A removable dust box sits over the suction mouth of a robot vacuum, and the joint between them must not leak at a suction of about 350 Pa. Both faces are flat and 1.4 mm apart when the box is in place, and both have the same slot, 44 x 6 mm with corners of 2 mm. From the slot's centre, the lower face extends 7 mm forward, 11.6 mm back and 29 mm to each side. The box is held down only by a magnetic lid, so the seal may push it up with 2 N at most. It is lifted out and put back at every emptying. Yearly quantity: 200,000.

With only 2 N to spend, the seal has to be very soft. I use polyurethane foam that presses with about 4 kPa when squeezed by a third. It must be an extra-soft microcellular sealing grade, whose fine cells let hardly any air through. Common upholstery foam can be as soft, but its cells are coarse and open, and the fan would draw air sideways through the frame. Ordinary microcellular grades seal as well but press with 10 kPa or more, which on this frame's 357 mm² is at least 3.6 N and too much for the lid.

A thickness of 2 mm in a gap of 1.4 mm is a squeeze of 30 %, which also takes up some warp in the two mouldings. The frame is 51 x 13 mm outside and 44.4 x 6.4 mm inside, 3.3 mm wide. Its area of 357 mm² at 4 kPa gives 1.4 N.

The inner edge stands 0.2 mm back from the slot, so the foam doesn't hang into the air stream and catch hair. The outer edge stays 0.5 mm inside the lower face's front edge. A steel-rule die cuts it from sheet, and it is glued to the lower face so that it stays behind when the box comes out.

The model, in CadQuery:

```python
"""Nozzle gasket. +y is forward, z = 0 is the lower face, and the slot's centre is at y = -3."""

import cadquery as cq

PLAY = 0.2
NOZZLE_Y = -3
SLOT = (44, 6)
SLOT_R = 2
NOZZLE_FOAM = 2
FOAM_W = 3.5


def slot_block(grow=0):
    return (
        cq.Workplane("XY", origin=(0, NOZZLE_Y, 0))
        .rect(SLOT[0] + 2 * grow, SLOT[1] + 2 * grow)
        .extrude(NOZZLE_FOAM)
        .edges("|Z")
        .fillet(SLOT_R + grow)
    )


def make_nozzle_gasket():
    return slot_block(FOAM_W).cut(slot_block(PLAY))


result = make_nozzle_gasket()
```
